- Keeps apart the inner rings of two 6002 bearings in a drone's lift motor, so that one screw can clamp both rings to the shaft.
- Gap between the rings: 16 mm.
- Shaft: 15.005 mm.
- Inner ring's face: about 20.4 mm outside. The seals and outer rings beyond it must not be touched.
- Clamping force: about 6 kN. Turns with the shaft at up to 4,300 rpm.
- 1,200 a year.

Without a spacer the clamping force would go through the balls. The piece must therefore be a stiff, square-ended sleeve that touches only the inner rings.

Its outside is 20 mm, which covers nearly all of the ring's face and stays clear of the seal. The bore is 15.1 mm, so it slides over the shaft without a press. That leaves 135 mm² of section: 6,000 / 135 = 44 MPa, far below the yield of 6061-T6 at about 240. Steel would only add mass.

It is turned from tube to 16 mm length. What matters is that the two ends are parallel, since a tilted end would bend the shaft as the screw is tightened. It sits between two sealed bearings, out of the spray, and is left bare.

The model, in build123d:

```python
"""Bearing spacer."""

from functools import cache
from build123d import *

BEARING_BORE = 15
BEARING_W = 9
BEARING_Z = (40, 65)
LOW = (Align.CENTER, Align.CENTER, Align.MIN)
SPACER_D, SPACER_BORE, SPACER_L = 20, BEARING_BORE + 0.1, BEARING_Z[1] - BEARING_Z[0] - BEARING_W


@cache
def make_bearing_spacer():
    """Lies between the inner rings, so that the shaft's screw clamps them and not the balls."""
    with BuildPart() as spacer:
        Cylinder(SPACER_D / 2, SPACER_L, align=LOW)
        Hole(SPACER_BORE / 2)
    return spacer.part


result = make_bearing_spacer()
```
